Two aluminium bars cross under our conveyor to carry the returning belt. Their sawn ends stand 5 mm out from the sides, where people brush past. We want a closure for each end that covers the sharp edges and goes on by hand.

The bar's section is 36 mm wide and 25 mm high, with R2 corners. It has two chambers, each 5.6 mm wide and 21 mm high, centred 13.2 mm to either side of the bar's middle and at half its height. The walls above and below them are 2 mm thick. A 5 mm hole goes through both walls at the middle of each chamber, 15 mm from the bar's end.

At one end the control box stands only 5 mm beyond the bar.

The closure carries no working load, but must not shake off or be knocked off. It meets oil and water, and metal at about 75 °C. We need 400 a year, and any tooling has to pay for itself in three years.

Only 1,200 caps are needed in three years, too few to repay a mould for a piece with four barbed hooks. They are therefore sintered in black PA12, which bends without cracking and stands oil and 75 °C.

The plate matches the bar's 36 × 25 mm outline and is 4 mm thick, which leaves 1 mm to the control box. The hooks reach 17 mm into the bar, so at that end the cap must go on before the box is hung. Its outer edge is rounded 1.5 mm for people who brush past.

Two pegs, 5.2 mm wide and 10 mm long, centre the cap in the chambers with 0.2 mm on each side. Above and below each peg a hook 2.3 mm thick runs along the chamber wall and snaps 0.7 mm into the bar's hole. The 1.5 mm between hook and peg leaves it room to bend. Going in, the hook is strained by 1.5 × 2.3 × 0.7 / 13.7² = 1.3%, which PA12 bears. The barb's catching face is square, so a knock does not work it loose.

The hooks' outer faces stand 20.6 mm apart, 0.2 mm clear of the chamber's wall on each side. Sintering can miss that by 0.3 mm. With the faces 21 mm apart, exactly the chamber's height, a cap that comes out too high would jam at the hooks' stiff roots before the barbs reach the holes; at 20.9 mm it still goes in. A cap that comes out to size can sit 0.2 mm high or low on the bar, and the barbs on the far side then still reach 0.5 mm into their holes. One that comes out 0.3 mm too small can sit 0.35 mm off, and its far barbs reach only 0.2 mm; those on the near side are then 0.9 mm deep.

CAD program (FreeCAD, mm):

```python
"""Bar cap."""

import FreeCAD as App
import Part
from FreeCAD import Vector

PLAY = 0.4  # of pegs and hooks in the chambers, both sides together; also the set-back of the hooks' tips and the length of the barbs' crests
BAR_W = 36
BAR_H = 25
BAR_R = 2
BAR_CAP_T = 4
BAR_CAP_R = 1.5
BAR_CHAMBER = (5.6, 21)
BAR_CHAMBER_Y = 13.2
PEG_L, PEG_H, PEG_R, PEG_CHAMFER = 10, 13, 1.2, 0.8  # of the bar caps
HOOK_W = 3.5
HOOK_T = 2.3
HOOK_L = 13.7
HOOK_TIP = 17
HOOK_BARB = 0.7  # beyond the chamber's wall
SIDES = (1, -1)  # right, left


def edges_at(shape, z):
    """The edges whose centre is at height z."""
    return [e for e in shape.Edges if abs(e.CenterOfMass.z - z) < 1e-4]


def rounded_box(width, depth, height, radius, x, z):
    """A box with rounded upright edges, centred on (x, 0), with its bottom at z."""
    box = Part.makeBox(width, depth, height, Vector(x - width / 2, -depth / 2, z))
    return box.makeFillet(radius, edges_at(box, z + height / 2))


def make_bar_cap():
    """Two pegs centre it in the bar's chambers; four hooks snap into the bar's holes."""
    wall = BAR_CHAMBER[1] / 2
    outer = wall - PLAY / 2  # the hooks' outer faces, so that a cap sintered too high doesn't jam
    cap = rounded_box(BAR_W, BAR_H, BAR_CAP_T, BAR_R, 0, 0)
    cap = cap.makeFillet(BAR_CAP_R, edges_at(cap, BAR_CAP_T))

    hook_profile = [
        (outer, 0),
        (outer - HOOK_T, 0),
        (outer - HOOK_T, -HOOK_TIP),
        (wall - PLAY, -HOOK_TIP),
        (wall + HOOK_BARB, -HOOK_L - PLAY),
        (wall + HOOK_BARB, -HOOK_L),
        (outer, -HOOK_L),
    ]
    parts = []
    for e in SIDES:
        x = e * BAR_CHAMBER_Y
        peg = rounded_box(BAR_CHAMBER[0] - PLAY, PEG_H, PEG_L, PEG_R, x, -PEG_L)
        parts.append(peg.makeChamfer(PEG_CHAMFER, edges_at(peg, -PEG_L)))
        for side in (1, -1):
            points = [Vector(x - HOOK_W / 2, side * y, z) for y, z in hook_profile]
            face = Part.Face(Part.makePolygon(points + points[:1]))
            parts.append(face.extrude(Vector(HOOK_W, 0, 0)))
    return cap.multiFuse(parts).removeSplitter()


result = make_bar_cap()
Part.show(result)
```
